- Housing of a greased gearmotor that turns a window cleaning robot's disc; 120,000 a year.
- Datum: output shaft axis; z from the glass; mm.
- Shaft bearings: two, 8 x 16 x 5, flanges 18 x 1.1 facing outwards, flange seats at z 15.6 and 31.4.
- Gear pins 3 x 18, from z 31: (13.1, -11.8), gear from z 35.5; (19.7, -28.1), gear from z 36. Gear tips: R13.4 on shaft and first pin, R11.1 on the second.
- Motor: face x 4.17, axis y -42.2, z 38.5, shaft towards +x; boss 10, two M2.5 at y ±8 from the axis. Worm R4.2 to x 24.7.
- Lid: z 47.5, ST2.9 at (-12.9, 12.9), (30.3, -17.6), (29.5, -40.5).
- Stands on 6 mm bosses, z 29.4: (31.5, 4), (38.5, -36), (-21.5, -8). Its lower end passes a 20.8 hole at z 26 to 28.
- Peak on the first pin's gear: 208 N at z 38.5 and 78 N at z 44.4, nearly in line. The lid holds the pin's upper end, z 46.9 to 49.

Gear centres have to stay put under load and grease, so the case is moulded in glass-filled PBT with walls of about 2 mm.

Both bearings sit in one straight bore of 15.94 mm, machined in a single pass after moulding. That lines them up and gives a press of 0.06 mm. The nose round it is 20 mm at its tip and clears the hole it passes.

The pins stand in posts that end 0.2 mm under their gears. The first post takes 64% of the 208 N and 24% of the 78 N, and the lid the rest: 133 + 19 = 152 N, and 152 / (3 x 4.3) = 12 MPa.

A wall of 2.5 mm takes the motor. A hole of 10.14 mm centres its boss, and one side core forms that hole, the screw holes and the face. The screw heads lie inside the case, so two slots 6.8 mm wide let a driver through the far wall.

Two of the three feet have flared collars that slip over their bosses and locate the case.

The part in CadQuery (millimetres):

```python
"""Gear case. Packed with grease. The bearings' flanges stop on the nose and on the floor, and the shaft holds them there."""

import math
import cadquery as cq

THIN = 2  # inner housings
DRAFT = 1
FINE_DRAFT = 0.6  # ribs, bores and gear cases
BOSS_D, PILOT_D, CLEAR_D = 6, 2.3, 3.2  # for ST2.9 tapping screws
PILOT_DEPTH = 8.2
FOAM_SQUEEZED = 1.4
EAR_W, LOCATOR_H, LOCATOR_PLAY, LOCATOR_LEAD = 9, 1.2, 0.1, 12  # two ears of each unit slip over their bosses and locate it
Z_COVER = 26  # underside of the chamber cover
Z_COVER_TOP = Z_COVER + THIN
Z_UNITS = Z_COVER_TOP + FOAM_SQUEEZED  # gear cases and fan housing stand here
SPUR_M = 0.8
PINION_Z = 12
IDLER_Z = 32
OUTPUT_Z = 32
SHIFT = 0.3
WORM_M, WORM_Q, WHEEL_Z = 0.6, 12, 35
WORM_ANGLE = math.degrees(math.asin(1 / WORM_Q))  # under 5 degrees, so that it locks itself at rest
WORM_LEAD = math.pi * WORM_M / math.cos(math.radians(WORM_ANGLE))
WORM_R = WORM_M * WORM_Q / 2
WORM_L = 13
WORM_START = 7.5
WORM_TIP_R = WORM_R + WORM_M
WHEEL_R = WORM_LEAD * WHEEL_Z / (2 * math.pi)
IDLER_ANGLE, WHEEL_ANGLE = -42, -68


def polar(r, angle):
    return cq.Vector(r * math.cos(math.radians(angle)), r * math.sin(math.radians(angle)), 0)


IDLER_AT = polar(SPUR_M * (PINION_Z + OUTPUT_Z) / 2, IDLER_ANGLE)
WHEEL_AT = IDLER_AT + polar(SPUR_M * (PINION_Z + IDLER_Z) / 2, WHEEL_ANGLE)
WHEEL_AHEAD = 15.5  # from the motor's face
Z_CASE_FLOOR = Z_UNITS + THIN
Z_WORM = Z_CASE_FLOOR + 7.1
MOTOR_AT = cq.Vector(WHEEL_AT.x - WHEEL_AHEAD, WHEEL_AT.y - WHEEL_R - WORM_R, Z_WORM)
Z_GEARS = 35.5
WHEEL_W = 5
Z_WHEEL = Z_WORM - WHEEL_W / 2
Z_LID = 47.5
END_PLAY = 0.2
GEAR_ROOM = 1
PIN_D = 3
Z_PINS = 31
Z_NOSE = 15.6
NOSE_D, SEAT_BORE = 20, 15.94  # one bore for both bearings, cut in one pass after moulding
MOTOR_L = 37.8
MOTOR_BOSS_D = 10
MOTOR_SCREW_X = 8
MOTOR_WALL, MOTOR_PILOT_PLAY, MOTOR_SCREW_HOLE = 2.5, 0.14, 2.8  # the motor is centred by its boss and screwed to this wall of the case
HEAD_POCKET, DRIVER_SLOT, Z_DRIVER_SLOTS = (5, 24), 6.8, 35.4  # room for the two screws, and the slots that the driver reaches them by; tongues of the lid close these
LID_SCREWS = [(-12.9, 12.9), (30.3, -17.6), (29.5, -40.5)]
CASE_FEET = [(31.5, 4), (38.5, -36), (-21.5, -8)]  # two on the base, which locate the case, the last on the chamber cover


def xy(point):
    return cq.Vector(point).toTuple()[:2]


def post(at, root, tip, d, draft=DRAFT):
    """A round post or core pin along Z, d across at its tip and wider at its root."""
    h = abs(tip - root)
    base, direction = cq.Vector(*xy(at), root), cq.Vector(0, 0, tip - root)
    if not draft:
        return cq.Solid.makeCylinder(d / 2, h, base, direction)
    return cq.Solid.makeCone(d / 2 + h * math.tan(math.radians(draft)), d / 2, h, base, direction)


def rod(at, z0, z1, d):
    return post(at, z0, z1, d, 0)


def pilot(at, mouth, floor, d):
    """A cored hole with the least draft, d across halfway down."""
    return post(at, mouth, floor, d - abs(floor - mouth) * math.tan(math.radians(FINE_DRAFT)), FINE_DRAFT)


def tapered(at, length, width, root, tip, radius=0.0):
    """An oblong, laid at the height root and drawn to the height tip; it narrows on the way by its draft."""
    plan = cq.Sketch().rect(length, width)
    if radius:
        plan = plan.vertices().fillet(radius)
    plane = cq.Plane(origin=(*xy(at), root), xDir=(1, 0, 0), normal=(0, 0, tip - root))
    return cq.Workplane(plane).placeSketch(plan).extrude(abs(tip - root), taper=FINE_DRAFT)


def locator(at, z):
    """A collar under an ear, whose flared mouth slips over the boss that the ear lies on."""
    return post(at, z, z - LOCATOR_H, EAR_W - 0.2).cut(post(at, z - LOCATOR_H, z, BOSS_D + LOCATOR_PLAY, LOCATOR_LEAD))


def tip_r(teeth):
    return SPUR_M * (teeth / 2 + 1 - SHIFT)


def case_block(grow, root, tip):
    """Round the three gears, the worm and the heads of the motor's screws."""
    x, y = MOTOR_AT.x + MOTOR_WALL, MOTOR_AT.y
    reach = WORM_START + WORM_L + GEAR_ROOM - MOTOR_WALL
    narrowing = abs(tip - root) * math.tan(math.radians(FINE_DRAFT))
    body = tapered((x + (reach + 1) / 2, y), reach - 1 + 2 * grow, 2 * (WORM_TIP_R + GEAR_ROOM + grow), root, tip, 0.4 + grow)
    body = body.union(tapered((x + HEAD_POCKET[0] / 2, y), HEAD_POCKET[0] + 2 * grow, HEAD_POCKET[1] + 2 * grow, root, tip, 0.4 + grow))
    for at, r in (((0, 0), tip_r(OUTPUT_Z)), (IDLER_AT, tip_r(IDLER_Z)), (WHEEL_AT, WHEEL_R + WORM_M)):
        body = body.union(cq.Workplane(obj=post(at, root, tip, 2 * (r + GEAR_ROOM + grow - narrowing), FINE_DRAFT)))
    return body


def motor_room():
    """What lies behind the motor's seat, which is square to its shaft and has no draft."""
    return (
        cq.Workplane(origin=(MOTOR_AT.x - MOTOR_L, MOTOR_AT.y, Z_UNITS))
        .box(MOTOR_L, HEAD_POCKET[1], Z_LID - Z_UNITS, centered=(False, True, False))
    )


def motor_holes():
    """The pilot for the motor's boss and the holes for its screws, which one side core forms with the motor's seat."""
    face = cq.Workplane("YZ", origin=MOTOR_AT.toTuple())
    depth = MOTOR_WALL + 0.5
    lead_in = cq.Solid.makeCone(MOTOR_BOSS_D / 2 + 0.4, MOTOR_BOSS_D / 2 - 0.1, 0.5, MOTOR_AT, cq.Vector(1, 0, 0))
    boss = face.circle((MOTOR_BOSS_D + MOTOR_PILOT_PLAY) / 2).extrude(depth)
    screws = face.pushPoints([(-MOTOR_SCREW_X, 0), (MOTOR_SCREW_X, 0)]).circle(MOTOR_SCREW_HOLE / 2).extrude(depth)
    return [lead_in, boss.val(), *screws.solids().vals()]


def driver_slots():
    """In line with the motor's screws, out through the case's wall."""
    start, length = MOTOR_AT.x + MOTOR_WALL + HEAD_POCKET[0] / 2, WHEEL_AHEAD + 2 * WHEEL_R
    flare = 2 * (Z_LID - Z_DRIVER_SLOTS) * math.tan(math.radians(FINE_DRAFT))
    return [
        tapered((start + length / 2, MOTOR_AT.y + y), length + flare, DRIVER_SLOT + flare, Z_LID, Z_DRIVER_SLOTS).val()
        for y in (-MOTOR_SCREW_X, MOTOR_SCREW_X)
    ]


def add(body, solids):
    for solid in solids:
        body = body.union(cq.Workplane(obj=solid))
    return body


def remove(body, solids):
    for solid in solids:
        body = body.cut(cq.Workplane(obj=solid))
    return body


seat, lead = SEAT_BORE / 2, 0.4

case = case_block(THIN + 0.15, Z_UNITS, Z_LID)
case = case.union(tapered((MOTOR_AT.x + MOTOR_WALL / 4, MOTOR_AT.y), MOTOR_WALL, HEAD_POCKET[1], Z_UNITS, Z_LID))
case = case.cut(motor_room())
case = add(case, [post(at, Z_UNITS, Z_LID, BOSS_D) for at in LID_SCREWS])

for foot, gear in zip(CASE_FEET, (IDLER_AT, WHEEL_AT, cq.Vector(0, 0, 0))):
    start = cq.Vector(*foot, 0)
    arm = (gear - start) * 0.5
    middle = start + arm * 0.5
    case = case.union(
        cq.Workplane(origin=(middle.x, middle.y, Z_UNITS))
        .slot2D(arm.Length + EAR_W, EAR_W, math.degrees(math.atan2(arm.y, arm.x)))
        .extrude(THIN)
    )
case = add(case, [locator(at, Z_UNITS) for at in CASE_FEET[:2]])

nook = (
    cq.Workplane(origin=(MOTOR_AT.x + MOTOR_WALL + HEAD_POCKET[0], MOTOR_AT.y + WORM_TIP_R + GEAR_ROOM, Z_CASE_FLOOR))
    .box(1, 1, Z_LID - Z_CASE_FLOOR, centered=(True, True, False))
)
case = case.cut(case_block(0, Z_LID, Z_CASE_FLOOR).union(nook))
case = remove(case, driver_slots())
case = remove(case, motor_holes())
case = add(case, [post(at, Z_CASE_FLOOR, z - END_PLAY, BOSS_D + 0.5) for at, z in ((IDLER_AT, Z_GEARS), (WHEEL_AT, Z_WHEEL))])

case = add(case, [post((0, 0), Z_UNITS, Z_NOSE, NOSE_D)])
case = case.cut(
    cq.Workplane("XZ")
    .polyline([(0, Z_NOSE), (seat + lead, Z_NOSE), (seat, Z_NOSE + lead), (seat, Z_CASE_FLOOR - lead),
               (seat + lead, Z_CASE_FLOOR), (0, Z_CASE_FLOOR)])
    .close()
    .revolve(360, (0, 0, 0), (0, 1, 0))
)

case = remove(case, [rod(at, Z_PINS, Z_WHEEL, PIN_D - 0.03) for at in (IDLER_AT, WHEEL_AT)])
case = remove(case, [pilot(at, Z_LID, Z_LID - PILOT_DEPTH, PILOT_D) for at in LID_SCREWS])
case = remove(case, [post(at, Z_UNITS, Z_LID - PILOT_DEPTH - THIN, CLEAR_D) for at in LID_SCREWS])  # cored from below
case = remove(case, [rod(at, Z_UNITS, Z_CASE_FLOOR, CLEAR_D) for at in CASE_FEET])

result = case
```
